The cruise motor of a survey drone hangs behind a ring at the tip of the fuselage, which is 60 mm across there. The fuselage offers a flat face with a 42.2 mm bore, and on a 50 mm circle six M2.5 threads with six 5 mm air passages between them. The motor is 50 mm across, its front 7 mm behind that face, with four M4 threads on a 30 mm circle, four 9 mm air openings midway between them on a 26 mm circle, and a 6 mm shaft that points forward. On the shaft sits a 16 mm hub that reaches 2 mm behind the face. Expect 2.0 N m, about 70 N of thrust and a 350 g motor at 5 g in a landing. The motor needs cooling air, and the ring is exposed to rain. Make 150 a year.

Everything here is concentric, and the motor must run true to the nose, so the ring is turned from aluminium 6061-T6. The holes are drilled on a mill, and it is anodised against weather.

A 4 mm flange of 60 mm continues the fuselage's outline. Behind it a 41.8 mm spigot centres the ring in the bore and reaches 7 mm back to the motor, where a 3 mm web takes the four M4 screws. The peak torque puts only 2.0 / 0.015 / 4 = 33 N on each.

The front is bored out to 38.5 mm. That makes room for the M4 heads, whose outer edges lie on 37 mm, and leaves 2 mm between hub and web. The shaft passes a 12 mm hole.

Six 5 mm holes in the flange feed the fuselage's air passages, and four 7 mm holes in the web let air into the motor itself.

The part in CadQuery (millimetres):

```python
"""Nose ring."""

import math
import cadquery as cq

RING_D, RING_THICK, RING_SPIGOT, RING_DEPTH, RING_RECESS, RING_WEB = 60, 4, 41.8, 7, 38.5, 3
RING_SCREWS, RING_VENT, MOTOR_VENT, SHAFT_HOLE, RING_CHAMFER = 50, 5, 7, 12, 1
CRUISE_SCREWS = 30


def ring(d, count, start=0):
    return [(d / 2 * math.cos(a := math.radians(start + 360 * k / count)), d / 2 * math.sin(a)) for k in range(count)]


RING_SCREW_PLACES, RING_VENT_PLACES = ring(RING_SCREWS, 6, 30), ring(RING_SCREWS, 6)
RING_HOLES = [(2.9, RING_SCREW_PLACES), (4.5, ring(CRUISE_SCREWS, 4, 45)), (RING_VENT, RING_VENT_PLACES), (MOTOR_VENT, ring(CRUISE_SCREWS - 2, 4))]

nose = (
    cq.Workplane("XY")
    .circle(RING_D / 2)
    .extrude(RING_THICK)
    .union(cq.Workplane("XY").circle(RING_SPIGOT / 2).extrude(-RING_DEPTH))
    .faces(">Z").edges().chamfer(RING_CHAMFER)
    .faces("<Z").edges().chamfer(0.5)
    .cut(
        cq.Workplane("XY", origin=(0, 0, RING_WEB - RING_DEPTH))
        .circle(RING_RECESS / 2)
        .extrude(RING_DEPTH + RING_THICK)
    )
    .faces(">Z").workplane(origin=(0, 0, 0)).hole(SHAFT_HOLE)
)
for d, places in RING_HOLES:
    nose = nose.faces(">Z").workplane(origin=(0, 0, 0)).pushPoints(places).hole(d)

result = nose
```
